Design the foot on which a diver's camera housing stands on a boat's deck. Ten a year.

The hull is a horizontal PVC pipe, 140 mm outside; as supplied it may be 0.5 mm over size and 1.7 mm out of round. Measure from its front end. A window flange of 164 mm diameter, on the same axis, sits ahead of that end and must stay clear of the deck. Lugs occupy the first 26 mm, and a collar of 150 mm diameter starts at 160 mm. The pipe holds air at depth, so nothing may pierce it. It has one blind locating hole underneath, 96 mm from the front, for a 3 mm dowel that stands 5 mm out.

The foot carries the whole housing, up to 7.5 kg, wet with salt water. It must not let the pipe roll.

The flange sets the height. Its radius is 82 mm; 2 mm of clearance puts the pipe's axis 84 mm above the deck, and leaves 14 mm under the pipe.

I mill the foot from PVC, which solvent cement joins to the pipe without a hole. The base is 76 x 122 mm with 8 mm corners. Centred on the dowel, it runs from 35 to 157 mm, so it clears the lugs by 9 mm and the collar by 3.

The top is a trough of 140.1 mm diameter, which leaves 0.05 mm all round for cement on a true pipe. Under one that is over size or out of round, up to some 0.3 mm stays open in places, so the cement must be a gap-filling one for PVC pipe. The trough holds the pipe over about 66 degrees, with sides 25 mm high, so the pipe can't roll. Some 80 x 122 mm is cemented, far more than 75 N needs. A blind hole in the trough's middle takes the dowel, which keeps the foot square while the cement sets.

The model, in build123d:

```python
"""Keel, the foot under the pipe. Lies as on the deck: X across, Y aft, Z up.

The origin is on the deck under the dowel, 96 mm behind the pipe's front end.
"""

from build123d import *

CEMENT = 0.1  # play across a solvent-cemented seat
DOWEL = 3
DOWEL_OUT = 5
DOWEL_ROOM = 0.2
DOWEL_HOLE = DOWEL + CEMENT
HULL_D = 140
PORT_D = 164
AXIS_HEIGHT = PORT_D / 2 + 2  # the keel keeps the port's rim off the deck
KEEL_W = 76
KEEL_L = 122
KEEL_R = 8


def outline(points, plane=Plane.XY):
    """A face through points (u, v) or (u, v, corner radius)."""
    with BuildSketch(plane) as sketch:
        with BuildLine():
            Polyline([p[:2] for p in points], close=True)
        make_face()
        for u, v, r in (p for p in points if len(p) > 2):
            fillet(sketch.vertices().sort_by_distance((u, v, 0))[0], r)
    return sketch.sketch


def bore(d, start, end, plane=Plane.XY, at=((0, 0),)):
    """Flat-bottomed holes along the plane's normal."""
    with BuildSketch(plane.offset(start)) as holes:
        with Locations(*at):
            Circle(d / 2)
    extrude(holes.sketch, amount=end - start, mode=Mode.SUBTRACT)


def dowel_hole(mouth, length):
    """A blind drilled hole for so much of a dowel, which goes down from the plane mouth."""
    depth = length + DOWEL_ROOM
    contour = [(0, -depth - 0.3 * DOWEL_HOLE), (DOWEL_HOLE, -depth), (DOWEL_HOLE, 1), (0, 1)]
    revolve(mouth.location * outline([(d / 2, z) for d, z in contour], Plane.XZ), Axis(mouth.origin, mouth.z_dir), mode=Mode.SUBTRACT)


with BuildPart() as keel:
    with BuildSketch():
        RectangleRounded(KEEL_W, KEEL_L, KEEL_R)
    extrude(amount=AXIS_HEIGHT / 2)
    bore(HULL_D + CEMENT, -KEEL_L, KEEL_L, Plane.XZ, at=[(0, AXIS_HEIGHT)])
    dowel_hole(Plane.XY.offset(AXIS_HEIGHT - HULL_D / 2), DOWEL_OUT)

result = keel.part
```
